This link turns on a robot's base and carries its shoulder. Heights are from the bed, other distances from the vertical axis.

- Below: the turning drive's output face at 320, with a Ø134 pilot 3 high, 12 M8 threads on Ø100 and a Ø6 dowel hole midway between two of them. The fixed base ends at 288, Ø293.
- Shoulder axis: level, 180 forward, 475 high. Its drive seats 128 to the arm's side: body Ø160, 18 M6x30 screws on Ø180, flange 16 thick, reaching 145 inward.
- End stop: pads at the back of the base, between radii 152 and 169, heights 290 to 310; 4.7 kN. The link turns 170° either way.
- The arm lands backward on two Ø30 bumpers with M8 screws, seated 143 to its side, 345 high, 15.5 either side of the axis.

A Ø22 cable bundle rises through the middle and leaves along the shoulder axis. Tilt is about 960 N m. The whole 82 kg robot is lifted here. We make 400 a year.

Two drive seats at right angles, joined by a hollow shell for cables, call for a cored sand casting in A356. The shell is 7 mm thick and grows forward from a round skirt into a Ø214 shoulder drum, with R10 blends where the two meet.

The drive's output bolts to a 12 mm web. Tilt adds at most 4 × 960 / (12 × 0.1) = 3.2 kN to one M8 screw. A Ø157 opening in the top gives a driver access to all twelve; it sits 22 mm behind the axis because the drum fills the front.

The shoulder drive's seat is 18 mm thick, for 14 mm of M6 thread. The drum's far end is open for plugs and cables, with a recess for a cover.

A 20 mm wide lug at the front reaches radius 176, so it overlaps the stop pads across their full width. The bumpers get a milled pad with 15 mm deep threads. Two M10 threads in the drum take eyebolts.

The part in CadQuery (millimetres):

```python
"""Turret."""

import math
import cadquery as cq

SHOULDER_AHEAD, SHOULDER_HIGH = 180, 475
DRAFT, STOCK, LEAD_IN = 1, 3, 0.5
SLOPE = math.tan(math.radians(DRAFT))
PRINT = 28  # core prints
GLUE_GAP = 0.1
MILLED_PLAY = 0.12  # a large seat is circled with an end mill and needs this room
PITCH = {5: 0.8, 8: 1.25, 10: 1.5}
CORD_SEAT = 1.2
BLEND = 10  # where a drum meets its link
MARK_D, MARK_DEPTH, MARK_OFF = 3, 3, 8  # zero marks, a hole on each side of a joint's seam

# The hollow strain wave unit. It seats on z = 0 with its output up.
GEAR_FLANGE_BOLTS, GEAR_FLANGE_M = (180, 18), 6  # circle, count
GEAR_BODY = 160
GEAR_OUT_Z, GEAR_OUT_D = 32, 134
GEAR_OUT_BOLTS, GEAR_OUT_CLEAR = (100, 12), 9
GEAR_DOWEL = 6
GEAR_WEB = 12  # the wall of the link that is bolted to the output
GEAR_TUBE = 49  # outside of the cable tube

OUT_PILOT = 3
BASE_TOP = 288
SEAM_GAP = 4
TURRET_LOW = BASE_TOP + SEAM_GAP
TURRET_ROWS = [(TURRET_LOW - 6, 148, 148, 148, 0.552), (315, 148, 148, 146.5, 0.555), (345, 155, 147.5, 141.5, 0.6),
               (378, 176, 147, 133, 0.68), (412, 190, 146, 123, 0.74), (448, 192, 143, 113, 0.77)]  # height, front, back, half width, fullness of the front
TURRET_WALL, TURRET_TOP, TURRET_EDGE = 7, 446, 7
SKIRT_FLARE = 3  # the skirt's core widens toward the rim, to keep the wall even
DRUM_R, DRUM_NEAR, DRUM_FAR, DRUM_WALL, DRUM_SEAT_T = 107, 128, 112, 6.5, 18
LUG_X, LUG_W, LUG_TOP, LUG_EDGE, LUG_BLEND = 176, 20, 380, 3, 8
DRUM_SLEEVE_END = 10  # on the reducer's side the drum's wall runs on inside the turret
CAP_X = 22
CAP_R = 90
CAP_Z = 449
CAP_OPENING = 157
CAP_BOLTS = 167
BUMPER_D = 30
BUMPER_X = 15.5
BUMPER_Y = 143
BUMPER_Z = 345
EYE_TURN, EYE_Y, EYE_SEAT, EYE_DEPTH = 55, 85, 106.5, 17  # for two M10 eyebolts, over the robot's centre of mass when its arm is folded
HUB_EDGE = 4
DRUM_BLEND_FAR = DRUM_FAR - HUB_EDGE  # the turret's far blend runs up to the drum's rounded rim and ends square there
COVER_D, COVER_BOLTS, COVER_M = 196, 184, 5
COVER_SUNK = 2
COVER_RIM = 9
GATE_RELIEF_D, GATE_RELIEF_IN, GATE_RELIEF_DEPTH = 20, 2, 0.7  # the top opening's plastic cap has its moulding gate under the rim; the casting is relieved there, so that the cap seats flat
CENTRE = [(0, 0)]


def polar(r, turn):
    return r * math.cos(math.radians(turn)), r * math.sin(math.radians(turn))


def circle_of(d, count, start=0):
    """The places of a bolt circle."""
    return [polar(d / 2, start + 360 * k / count) for k in range(count)]


def corners(w, h, at=(0, 0)):
    return [(at[0] + a * w / 2, at[1] + b * h / 2) for a, b in ((1, 1), (-1, 1), (-1, -1), (1, -1))]


def facing(way, at):
    """A plane through a point that looks along an axis. Its x is the piece's x, or its y if it looks along x."""
    z = {"X": (1, 0, 0), "Y": (0, 1, 0), "Z": (0, 0, 1)}[way[1]]
    return cq.Plane(at, (0, 1, 0) if way[1] == "X" else (1, 0, 0), cq.Vector(z) * (1 if way[0] == "+" else -1))


def level(plane, z, down=False):
    """The plane moved along its z, and turned over if it is to look down."""
    return cq.Plane(plane.origin + plane.zDir * z, plane.xDir, plane.zDir * (-1 if down else 1))


def shape_of(points, plane):
    """An outline through (x, y) points; a third number rounds that corner."""
    face = cq.Face.makeFromWires(cq.Wire.makePolygon([cq.Vector(p[0], p[1], 0) for p in points], close=True))
    for p in points:
        if len(p) > 2:
            corner = min(face.Vertices(), key=lambda v: math.dist(v.toTuple()[:2], p[:2]))
            face = face.fillet2D(p[2], [corner])
    return cq.Workplane(plane).add(face.outerWire().moved(cq.Location(plane))).toPending()


def slab(w, h, r, plane, at=(0, 0)):
    return shape_of([(*p, r) for p in corners(w, h, at)], plane)


def spun(points, plane=cq.Plane.named("XY")):
    """The solid that (radius, z) points sweep about the plane's z."""
    solid = shape_of(points, cq.Plane.named("XZ")).revolve(360, (0, 0, 0), (0, 1, 0)).val()
    return cq.Workplane(obj=solid.moved(cq.Location(plane)))


def side_of(part, plane):
    """What a part has on the side that the plane looks to."""
    return part.intersect(cq.Workplane(plane).rect(2000, 2000).extrude(1000))


def roof(plane, reach=260):
    """All that lies over a plane whose two sides fall by the draft, away from its x axis."""
    gable = [(0, 0), (reach, -reach * SLOPE), (reach, 80), (-reach, 80), (-reach, -reach * SLOPE)]
    solid = cq.Workplane("YZ", origin=(-400, 0, 0)).polyline(gable).close().extrude(800).val()
    return cq.Workplane(obj=solid.moved(cq.Location(plane)))


def holes(plane, spots, *profile):
    """Like holes in a face that the plane looks out of, each spun from (radius, z) points."""
    tool = spun([(0, profile[0][1]), *profile, (0, profile[-1][1])]).val()
    return cq.Workplane(plane).pushPoints(spots).eachpoint(lambda place: tool.moved(place), True)


def drilled(plane, spots, d, depth, above=0):
    """Plain holes; the metal over the plane goes too, up to the height above."""
    return holes(plane, spots, (d / 2, above), (d / 2, -depth))


def tapped(plane, spots, d, depth, run_out=3):
    """Blind threads, with some pitches drilled under them."""
    core = round((d - PITCH[d]) * 20) / 20
    return holes(plane, spots, (d / 2, 0), (d / 2, -depth), (core / 2, -depth), (core / 2, -depth - run_out * PITCH[d]))


def seat(plane, d, depth):
    """A bore with a lead-in."""
    return holes(plane, CENTRE, (d / 2 + LEAD_IN, 0), (d / 2, -LEAD_IN), (d / 2, -depth))


def turret_section(z, front, back, half, full, wall=0):
    """Four quarter curves; the front pair grows fuller toward the drum."""
    quarters = []
    for x, k in ((back - wall, 0.552), (wall - front, full)):
        for y in (half - wall, wall - half)[::1 if x > 0 else -1]:
            quarters.append(cq.Edge.makeBezier([cq.Vector(x, 0, z), cq.Vector(x, k * y, z), cq.Vector(k * x, y, z), cq.Vector(0, y, z)]))
    return cq.Wire.assembleEdges(quarters)


J1_SEAT = facing("+Z", (0, 0, BASE_TOP)).rotated((0, 0, 15))
J2_SEAT = facing("-Y", (-SHOULDER_AHEAD, -DRUM_NEAR, SHOULDER_HIGH))
J2_AXIS = cq.Plane((-SHOULDER_AHEAD, 0, SHOULDER_HIGH), (0, 0, 1), (0, 1, 0))
CLIP_SPOT = (22 / 2 + 7.5, 64)  # from a P-clip's bundle to its screw, and from the axis
EARTH_SPOT = (60, 35)  # on a face that is kept bare
TURRET_FLOOR = BASE_TOP + GEAR_OUT_Z + GEAR_WEB
CAP_FACE = facing("+Z", (CAP_X, 0, CAP_Z))
DRUM_END = facing("+Y", (-SHOULDER_AHEAD, DRUM_FAR, SHOULDER_HIGH))
BUMPER_FACE = facing("-Y", (0, -BUMPER_Y, BUMPER_Z))
EYE_FACE = level(facing("+Z", (-SHOULDER_AHEAD, 0, SHOULDER_HIGH)).rotated((0, 90 - EYE_TURN, 0)), EYE_SEAT)
EYES = [(0, -EYE_Y), (0, EYE_Y)]


def turret_skin():
    # half of the body
    body = cq.Workplane(obj=cq.Solid.makeLoft([turret_section(*row) for row in TURRET_ROWS]))
    body = body.cut(roof(facing("+Z", (0, 0, TURRET_TOP + 1)))).cut(roof(facing("-Z", (0, 0, TURRET_ROWS[0][0] + 0.2))))
    body = side_of(body, "XZ")
    body = body.edges().filter(lambda e: e.Center().z > TURRET_TOP - 3 and abs(e.Center().y) > 1).fillet(TURRET_EDGE)

    # the drum's side is widest at the parting
    near = DRUM_NEAR + STOCK
    crown = DRUM_R + near * SLOPE
    drum = spun([(0, -near), (DRUM_R, -near), (crown, 0), (crown - DRUM_FAR * SLOPE, DRUM_FAR, HUB_EDGE), (0, DRUM_FAR)], J2_AXIS)

    # half of the lug, lofted from the parting to its drafted side
    low = TURRET_ROWS[0][0]
    parting = shape_of([(-LUG_X, low), (-130, low), (-130, LUG_TOP), (-LUG_X - 22, LUG_TOP), (-LUG_X, BUMPER_Z, 20)], cq.Plane.named("XZ")).val()
    side = parting.offset2D(-LUG_W / 2 * SLOPE, "intersection")[0].translate(cq.Vector(0, -LUG_W / 2, 0))
    lug = (
        cq.Workplane(obj=cq.Solid.makeLoft([parting, side]))
        .faces("<Y").edges()
        .filter(lambda e: e.Center().x < 1 - LUG_X and e.Center().z < LUG_TOP - 1)
        .fillet(LUG_EDGE)
    )

    def round_drum(e):
        """Where the body runs into the drum's side."""
        c = e.Center()
        return -DRUM_NEAR < c.y < -1 and c.z < SHOULDER_HIGH and math.hypot(c.x + SHOULDER_AHEAD, c.z - SHOULDER_HIGH) < DRUM_R + 3

    def round_lug(e):
        """Where the lug runs into the body, and into the drum over it."""
        c = e.Center()
        return -LUG_W / 2 - 1 < c.y < -1 and c.z > TURRET_LOW and (c.x > 10 - LUG_X or c.z > LUG_TOP - 18)

    half = body.union(side_of(drum, "XZ")).edges().filter(round_drum).fillet(BLEND)
    half = half.union(lug).edges().filter(round_lug).fillet(LUG_BLEND)

    blend_end = (0, DRUM_BLEND_FAR, 0)
    return (
        half.union(side_of(half.mirror("XZ"), facing("-Y", blend_end)))
        .union(side_of(body.mirror("XZ"), facing("+Y", blend_end)))
        .union(side_of(drum, facing("+Y", blend_end)))
        .union(spun([(0, -8), (CAP_R + 1, -8), (CAP_R + 1, STOCK + 2), (0, STOCK + 2)], CAP_FACE))
        .union(slab(2 * BUMPER_X + BUMPER_D + 4, BUMPER_D + 4, BUMPER_D / 2 + 1.9, level(BUMPER_FACE, -18)).extrude(18 + STOCK, taper=3))
    )


def turret_room():
    under, pad, skirt, hole = BASE_TOP + GEAR_OUT_Z + 3, BASE_TOP + GEAR_OUT_Z - OUT_PILOT - STOCK, 138, GEAR_TUBE / 2 - STOCK
    room = cq.Workplane(obj=cq.Solid.makeLoft([turret_section(*row, TURRET_WALL) for row in TURRET_ROWS]))
    room = side_of(room, facing("+Z", (0, 0, TURRET_FLOOR + STOCK)))
    room = side_of(room, facing("-Z", (0, 0, TURRET_TOP - 8)))
    room = (
        room.cut(spun([(0, -DRUM_NEAR), (DRUM_R, -DRUM_NEAR), (DRUM_R + 1.5, -DRUM_SLEEVE_END, 3), (0, -DRUM_SLEEVE_END)], J2_AXIS))
        .cut(spun([(0, DRUM_FAR - COVER_RIM), (DRUM_R, DRUM_FAR - COVER_RIM), (DRUM_R, DRUM_NEAR), (0, DRUM_NEAR)], J2_AXIS))
        .cut(slab(2 * BUMPER_X + 20, 26, 6, BUMPER_FACE, (0, -2)).extrude(-24))
    )

    # the core of the drum, with a print through the reducer's bore and one through the cover's opening
    r, bore, opening = DRUM_R - DRUM_WALL, GEAR_BODY / 2 - STOCK, COVER_BOLTS / 2 - 6
    room = room.union(spun([(0, -DRUM_NEAR - PRINT), (bore, -DRUM_NEAR - PRINT), (bore, DRUM_SEAT_T - DRUM_NEAR), (r, DRUM_SEAT_T - DRUM_NEAR, 4), (r + 1.5, 0),
                            (r, DRUM_FAR - COVER_RIM, 3), (opening, DRUM_FAR - COVER_RIM), (opening, DRUM_FAR + PRINT), (0, DRUM_FAR + PRINT)], J2_AXIS))
    for _, y in EYES:
        room = room.cut(spun([(0, -EYE_DEPTH - 6), (11, -EYE_DEPTH - 6, 2), (16, 0), (0, 0)], EYE_FACE).translate((0, y, 0)))
    return (
        room.union(spun([(0, -20), (CAP_OPENING / 2, -20), (CAP_OPENING / 2, PRINT), (0, PRINT)], CAP_FACE))
        .union(spun([(0, TURRET_LOW - PRINT), (skirt + SKIRT_FLARE, TURRET_LOW - PRINT), (skirt + SKIRT_FLARE, TURRET_LOW), (skirt, under + 3, 6),
                     (GEAR_BODY / 2 + 8, under + 3, 4), (GEAR_BODY / 2, pad), (hole, pad), (hole, TURRET_FLOOR + 10), (0, TURRET_FLOOR + 10)]))
    )


turret = side_of(turret_skin().cut(turret_room()), facing("+Z", (0, 0, TURRET_LOW)))

# milled faces: reducer, cap, bumpers
turret = (
    turret.cut(drilled(J2_SEAT, CENTRE, 2 * DRUM_R + 6, 0, above=STOCK + 1))
    .cut(drilled(CAP_FACE, CENTRE, 2 * CAP_R + 4, 0, above=STOCK + 3))
    .cut(drilled(BUMPER_FACE, [(-BUMPER_X, 0), (0, 0), (BUMPER_X, 0)], BUMPER_D + 8, 0, above=STOCK + 3))
)

# where the turret is bolted to the output of J1's reducer: relief, output pilot, tube bore, output screws, dowel, floor
out_face = level(J1_SEAT, GEAR_OUT_Z, down=True)
out_wall = GEAR_WEB + STOCK + 1
dowel_x, dowel_y = polar(GEAR_OUT_BOLTS[0] / 2, 180 / GEAR_OUT_BOLTS[1])
turret = (
    turret.cut(drilled(level(out_face, OUT_PILOT), CENTRE, GEAR_BODY + 4, 0, above=STOCK + 1))
    .cut(seat(level(out_face, OUT_PILOT), GEAR_OUT_D + MILLED_PLAY, OUT_PILOT))
    .cut(seat(out_face, GEAR_TUBE + GLUE_GAP, out_wall))
    .cut(drilled(out_face, circle_of(*GEAR_OUT_BOLTS), GEAR_OUT_CLEAR, out_wall))
    .cut(drilled(out_face, [(dowel_x, -dowel_y)], GEAR_DOWEL, out_wall))
    .cut(drilled(level(J1_SEAT, GEAR_OUT_Z + GEAR_WEB), CENTRE, 116, 0, above=STOCK + 1))
)

# where the flange of J2's reducer is bolted down: O-ring seat, reducer bore, reducer screws
turret = (
    turret.cut(drilled(J2_SEAT, CENTRE, GEAR_BODY + 4, CORD_SEAT))
    .cut(seat(level(J2_SEAT, -CORD_SEAT), GEAR_BODY + MILLED_PLAY, DRUM_SEAT_T + 2))
    .cut(drilled(J2_SEAT, circle_of(*GEAR_FLANGE_BOLTS), GEAR_FLANGE_M, DRUM_SEAT_T))
)

# the recess for the round shoulder cover, and its three screws
turret = (
    turret.cut(drilled(DRUM_END, CENTRE, COVER_D + 2, COVER_SUNK, above=STOCK))
    .cut(drilled(level(DRUM_END, -COVER_SUNK), circle_of(COVER_BOLTS, 3, start=-90), COVER_M, COVER_RIM - COVER_SUNK))
)

# cap screws and gate relief
turret = (
    turret.cut(drilled(CAP_FACE, circle_of(CAP_BOLTS, 4, start=45), 4, 11))
    .cut(drilled(CAP_FACE, [(0, CAP_R + GATE_RELIEF_D / 2 - GATE_RELIEF_IN)], GATE_RELIEF_D, GATE_RELIEF_DEPTH))
)

# clip post, earth screw, bumper screws
turret = (
    turret.cut(tapped(facing("+Z", (0, 0, TURRET_FLOOR + STOCK)), [CLIP_SPOT, EARTH_SPOT], 5, 10))
    .cut(tapped(BUMPER_FACE, [(-BUMPER_X, 0), (BUMPER_X, 0)], 8, 15))
)

# eyebolts, in dished seats whose wall opens at 45 degrees
turret = (
    turret.cut(holes(EYE_FACE, EYES, (26 / 2 + STOCK, STOCK), (26 / 2, 0)))
    .cut(tapped(EYE_FACE, EYES, 10, EYE_DEPTH, run_out=2))
)

# zero marks of J1 and J2
turret = (
    turret.cut(drilled(facing("+Y", (0, TURRET_ROWS[0][3], TURRET_LOW + MARK_OFF)), CENTRE, MARK_D, MARK_DEPTH, above=1))
    .cut(drilled(facing("+X", (DRUM_R - SHOULDER_AHEAD, MARK_OFF - DRUM_NEAR, SHOULDER_HIGH)), CENTRE, MARK_D, MARK_DEPTH, above=1))
)

result = turret
```
